- Leads air from a floor robot's dust bin to its blower. In mm; origin on the floor at the robot's centre, y rearward, z up.
- Bin: rear wall at y 78 with an outlet 108 wide, z 34 to 69. A foam seal, 3.5 thick as cut, goes between.
- The bin bay's wall has a notch 125 wide there.
- Blower: intake of 28 diameter at x 22, y 125, facing down; its underside is at z 48, with a foam ring 46 across and 5.5 thick as cut below it.
- Chassis: flat, closed floor at z 30. Screw posts for ST2.9 end at z 42, at x -9, y 131; x 54, y 127; x ±66.6, y 86.5.
- Ceiling over the bin's end: z 76.
- Suction up to 10 kPa; fine dust; the bin is lifted out past the outlet.
- 200,000 a year.

The air must drop from a wide, low outlet to a round intake. The chassis floor is already there and flat, so the duct is a hood without a bottom. One core then forms the whole inside, and suction pulls the hood down onto a gasket squeezed to 1 mm.

It is ABS, injection moulded. A riser 124 mm wide stands behind the bin with 1.8 mm walls. From its foot a flat channel, 2 mm thick, runs under the blower. Inside it is 46 mm wide and 12 mm high over the floor, 552 mm², close to the 616 mm² of the 28 mm intake hole.

The riser's front has 24 windows of 11.4 x 9.7 mm, about 2,590 mm² together. The bars between them keep fingers out and stiffen the wall against the suction. A single slide forms them.

The channel's roof at z 44 leaves 4 mm to the blower, which squeezes the 5.5 mm foam ring. Four ears, 2 mm thick, rest on the screw posts.

The part in build123d (millimetres):

```python
"""Fan duct."""

import math
from build123d import *

WALL = 2.0
DRAFT = 0.6
CORNER = 1.0
CLEAR = 3.2
FLOOR = 30
BAY_Y = (-12, 26, 80)
GASKET_GAP = 1
GRILLE_X, GRILLE_Z, RISER_Y, DUCT_TOP = 59, (34, 69), 90, 44
FAN_AT = (22, 125)
DUCT_SCREWS = [(-9, 131), (54, 127), (-66.6, 86.5), (66.6, 86.5)]


def polar(radius, angle, origin=(0, 0)):
    return origin[0] + radius * math.cos(math.radians(angle)), origin[1] + radius * math.sin(math.radians(angle))


def heading(a, b):
    return math.degrees(math.atan2(b[1] - a[1], b[0] - a[0]))


def closed(arcs):
    """A face from points and three-point arcs, joined by straight lines."""
    edges = []
    for this, following in zip(arcs, arcs[1:] + arcs[:1]):
        if len(this) == 3:
            edges.append(Edge.make_three_point_arc(*this))
        if (Vector(this[-1]) - Vector(following[0])).length > 1e-6:
            edges.append(Edge.make_line(this[-1], following[0]))
    return Face(Wire(edges))


def poly(*corners):
    """A polygon; a third number rounds that corner."""
    arcs = []
    for k, corner in enumerate(corners):
        before, here, after = (Vector(*c[:2]) for c in (corners[k - 1], corner, corners[(k + 1) % len(corners)]))
        radius = corner[2] if len(corner) > 2 else 0
        a, b = (before - here).normalized(), (after - here).normalized()
        half = math.radians(a.get_angle(b)) / 2
        run, bulge = radius / math.tan(half), radius / math.sin(half) - radius
        arcs.append((here + a * run, here + (a + b).normalized() * bulge, here + b * run) if radius else (here,))
    return closed(arcs)


def rect(x0, x1, y0, y1, radius=0):
    (x0, x1), (y0, y1) = sorted((x0, x1)), sorted((y0, y1))
    return poly((x0, y0, radius), (x1, y0, radius), (x1, y1, radius), (x0, y1, radius))


def centred(width, height, radius=0, at=(0, 0)):
    return rect(at[0] - width / 2, at[0] + width / 2, at[1] - height / 2, at[1] + height / 2, radius)


def disc(diameter, at=(0, 0)):
    return Face(Wire.make_circle(diameter / 2, Plane(origin=at)))


def discs(diameter, places):
    return [disc(diameter, at) for at in places]


def hull(*circles):
    """The band round circles (centre, radius), given anticlockwise."""
    ways = [heading(a, b) - math.degrees(math.acos((r - s) / math.dist(a, b))) for (a, r), (b, s) in zip(circles, circles[1:] + circles[:1])]
    spans = [(ways[k - 1], (ways[k] - ways[k - 1]) % 360) for k in range(len(circles))]
    return closed([tuple(polar(r, start + span * f, at) for f in (0, 0.5, 1)) for (at, r), (start, span) in zip(circles, spans)])


def prisms(outlines, start, end, draft=DRAFT, on=Plane.XY):
    """Extrusions that have the outline's size at start and narrow toward end."""
    solids, way = [], Vector(0, 0, end - start)
    for outline in outlines if isinstance(outlines, list) else [outlines]:
        for face in outline.faces():
            solid = Solid.extrude(Pos(0, 0, start) * face, way)
            if draft:
                walls = [f for f in solid.faces() if abs(f.normal_at().Z) < 0.5]
                solid = solid.draft(walls, Plane((0, 0, start), z_dir=way), draft)
            solids.append(on.location * solid)
    return solids


def pad(outlines, start, end, draft=DRAFT, on=Plane.XY):
    add(prisms(outlines, start, end, draft, on))


def pocket(outlines, start, end, draft=DRAFT, on=Plane.XY):
    add(prisms(outlines, start, end, draft, on), mode=Mode.SUBTRACT)


def plate(outlines, start, end, on=Plane.XY):
    pad(outlines, start, end, 0, on)


def holes(diameter, places, start, end, on=Plane.XY):
    pocket(discs(diameter, places), start, end, 0, on)


def level(part, z):
    return part.edges().filter_by(lambda e: abs(e.bounding_box().min.Z - z) < 1e-3 and e.bounding_box().size.Z < 1e-3)


def round_corners(part, radius, where=lambda x, y, z: True, least=10):
    """Rounds the sharp inside corners that run at least so far; where chooses among them by their middle."""
    sides = {}
    for face in part.faces():
        for edge in face.edges():
            if edge.length > least and where(*[round(v, 2) for v in edge @ 0.5]):
                sides.setdefault(edge, []).append((face.normal_at(edge @ 0.5), edge % 0.5))
    hollow = lambda one, other: one[0].cross(one[1]).dot(other[0]) > 0.5
    fillet([edge for edge, pair in sides.items() if len(pair) == 2 and hollow(*pair)], radius)


def duct_outline(inset=0):
    x, y = FAN_AT
    return poly((x - 25 + inset, BAY_Y[2] + 3), (x + 25 - inset, BAY_Y[2] + 3), (x + 25 - inset, y + 25 - inset, 24 - inset), (x - 25 + inset, y + 25 - inset, 24 - inset))


def riser_outline(inset=0):
    return rect(-GRILLE_X - 3 + inset, GRILLE_X + 3 - inset, BAY_Y[2] - 0.1 + inset, RISER_Y + 1.4 - inset, 2.5 - inset / 2)


def duct_ears(places, toward):
    return [hull((at, 3.8), (polar(7, toward(at), at), 3.8)) for at in places]


def fan_duct_ears():
    return duct_ears(DUCT_SCREWS, lambda at: 0 if at[0] < FAN_AT[0] else 180)


(low, high), slots, foot = GRILLE_Z, 8, FLOOR + GASKET_GAP
pitch = (2 * GRILLE_X - 8) / slots
with BuildPart() as part:
    pad(riser_outline(), foot, high + 6)
    fillet(level(part, high + 6), 1.8)
    pad(duct_outline(), foot, DUCT_TOP)
    pocket(riser_outline(1.8), foot, high + 4.2)
    pocket(duct_outline(WALL), foot, DUCT_TOP - WALL)
    round_corners(part, CORNER)
    plate([ear - riser_outline(1) for ear in fan_duct_ears()], DUCT_TOP - WALL, DUCT_TOP)
    holes(28, [FAN_AT], DUCT_TOP - WALL, DUCT_TOP)
    holes(CLEAR, DUCT_SCREWS, DUCT_TOP - WALL, DUCT_TOP)
    grille = [centred(pitch - 2.4, (high - low) / 3 - 2, 1.5, ((k - slots / 2 + 0.5) * pitch, low + (high - low) * (row + 0.5) / 3)) for k in range(slots) for row in range(3)]
    pocket(grille, 1 - BAY_Y[2], -2.6 - BAY_Y[2], 0, Plane.XZ)

result = part.part
```
